Design the knob that locks a centrifuge rotor's lid with one gloved hand, at up to 2.2 N m. It bears on a slip washer, 46 mm across, in the lid; heights are from the washer's top. Below is the lid's sleeve, 41.4 mm in bore, down to a step at -12.3 mm. The rotor's hub, 31 mm across, stands inside it and ends at +3.1 mm.

Three hardened dowel pins, 4 mm across and 8 mm long, sit in the knob at -5.3 mm, 120 degrees apart, with tips at 12.4 mm radius. They run in grooves of the hub and together carry 310 N. A snap ring of 1.2 mm wire at -9 mm ties knob to lid. A 5 mm hexagon key must reach a nut in the hub while the lid is locked. There is headroom to +24 mm. Steam, ethanol; 15,060 rpm; 6,000 a year.

A round, hollow piece with modest loads suits aluminium bar, so the knob is turned from 6061-T6. Red anodising makes it easy to find.

The grip is 49 mm across and 17.2 mm high. At that radius 2.2 N m means 90 N at the fingers, too much for a smooth rim in wet gloves, so eight wide flutes are milled in.

The neck is 41 mm across, 0.2 mm clear of the sleeve all round, and its 31.1 mm bore centres the knob on the hub. That leaves almost 5 mm of wall to hold the pins, pressed into holes 0.02 mm undersize. They end 0.1 mm below the neck's surface, so the sleeve stops any pin that works loose.

A shallow cup lightens the top. Between cup and bore stays a 5 mm web with a 13 mm hole for the key. Near the neck's end, a groove takes the snap ring. It is 1.1 mm deep, so the closed wire stands 0.1 mm proud of the neck and still passes down the sleeve during assembly, 0.1 mm clear all round.

The model, in OpenSCAD:

```openscad
// Knob. Heights are from the lid's top face; the slip washer's top, the brief's datum, is KNOB_Z, at -8.2.
// Only RIDGE_Z, CATCH_Z and LOCKED_Z are from the underside of the rotor's skirt; LOCKED_Z is the locked lid's top face.

$fn = 144;

RIDGE_Z = 50;
HUB_D = 31;
HUB_TURN = -111;
STARTS = 3;
CATCH_Z = [36.7, 42.4];
DISH_DEPTH = 8;
RECESS_DEPTH = 1.7;
SEAL_FLOOR = 1.5;
SLEEVE_BORE = 41.4;
GUIDE_D = HUB_D + 0.1;  // the sleeve's throat and the knob's bore each centre on the hub's ground head
SLIP_T = 1.5;
WIRE_D = 1.2;
WIRE_Z = -17.2;
WIRE_GROOVE_W = 1.4;
WIRE_CATCH = 0.4;
WIRE_R = SLEEVE_BORE / 2 + WIRE_CATCH - WIRE_D / 2;
SQUEEZE = 0.6;  // along the axis, 20% of the lid seal's foot; the heights between the two seals' seats and the catch add up to +-0.15
SEAL_FOOT = 3;
LOCKED_Z = RIDGE_Z - SQUEEZE + SEAL_FOOT + SEAL_FLOOR;
KNOB_D = 49;
KNOB_TOP = 9;
KEY_HOLE_D = 13;
FLUTES = 8;
FLUTE_R = 21;
FLUTE_ROOT = 21.4;
FLUTE_Z = -6.2;
FLUTE_BLEND = 1.5;
FLUTE_BEVEL = 0.3;
CUP_D = 40.8;
CUP_DEPTH = 7;
CUP_BLEND = 1.2;
NECK_D = 41;
NECK_END = -19.8;
CEILING_Z = -3;
PIN_D = 4;  // ISO 8734 lock pins, backed by the sleeve
PIN_L = 8;
PIN_TIP = 12.4;
PIN_PRESS = 0.02;
KNOB_Z = -DISH_DEPTH - RECESS_DEPTH + SLIP_T;
PIN_Z = CATCH_Z[1] - PIN_D / 2 - LOCKED_Z;
LEAN_TOWARD = -29.5;
ARC_STEPS = 6;

function point(outline, i) =
    let (corner = outline[(i + len(outline)) % len(outline)])
    [corner[0], corner[1]];

function unit(v) = v / norm(v);

// Replaces each square corner that has a radius by an arc.
function rounded(outline) = [
    for (i = [0 : len(outline) - 1])
        let (
            p = point(outline, i),
            u = unit(point(outline, i - 1) - p),
            v = unit(point(outline, i + 1) - p),
            r = len(outline[i]) == 3 ? outline[i][2] : 0
        )
        each r == 0
            ? [p]
            : [for (k = [0 : ARC_STEPS])
                let (a = 90 * k / ARC_STEPS)
                p + r * (u * (1 - sin(a)) + v * (1 - cos(a)))]
];

// Revolves an outline about z. Its corners are [r, z], or [r, z, radius] where they are rounded.
module turned(outline) {
    rotate_extrude()
        polygon(rounded(outline));
}

LIP_R = WIRE_R - WIRE_D / 2 + WIRE_CATCH;
GROOVE_R = SLEEVE_BORE / 2 - WIRE_D - 0.1;  // the closed wire passes the sleeve's bore, 0.1 clear all round
KNOB_END = [
    [LIP_R - 0.6, NECK_END],
    [LIP_R, NECK_END + 1],
    [LIP_R, WIRE_Z - WIRE_GROOVE_W / 2]
];
KNOB_GROOVE = [
    [GROOVE_R, WIRE_Z - WIRE_GROOVE_W / 2],
    [GROOVE_R, WIRE_Z + WIRE_GROOVE_W / 2],
    [NECK_D / 2, WIRE_Z + WIRE_GROOVE_W / 2]
];
KNOB_GRIP = [
    [NECK_D / 2, KNOB_Z],
    [KNOB_D / 2, KNOB_Z, 0.3],
    [KNOB_D / 2, KNOB_TOP, 0.4]
];
KNOB_CUP = [
    [CUP_D / 2, KNOB_TOP, 0.3],
    [CUP_D / 2, KNOB_TOP - CUP_DEPTH, CUP_BLEND],
    [KEY_HOLE_D / 2, KNOB_TOP - CUP_DEPTH, 0.5]
];
KNOB_BORE = [
    [KEY_HOLE_D / 2, CEILING_Z],
    [GUIDE_D / 2, CEILING_Z, 0.8],
    [GUIDE_D / 2, NECK_END + 1],
    [GUIDE_D / 2 + 1, NECK_END]
];

module flute() {
    turned([
        [0, FLUTE_Z],
        [FLUTE_R, FLUTE_Z, FLUTE_BLEND],
        [FLUTE_R, KNOB_TOP - FLUTE_BEVEL],
        [FLUTE_R + 2 * FLUTE_BEVEL, KNOB_TOP + FLUTE_BEVEL],
        [0, KNOB_TOP + FLUTE_BEVEL]
    ]);
}

module pin_hole() {
    translate([PIN_TIP, 0, PIN_Z])
        rotate([0, 90, 0])
            cylinder(h = PIN_L + 1, d = PIN_D - PIN_PRESS);
}

module knob() {
    difference() {
        turned(concat(KNOB_END, KNOB_GROOVE, KNOB_GRIP, KNOB_CUP, KNOB_BORE));

        for (k = [0 : FLUTES - 1])
            rotate([0, 0, (k + 0.5) * 360 / FLUTES])
                translate([FLUTE_ROOT + FLUTE_R, 0, 0])
                    flute();

        for (k = [0 : STARTS - 1])
            rotate([0, 0, HUB_TURN - LEAN_TOWARD + k * 360 / STARTS])
                pin_hole();
    }
}

knob();
```
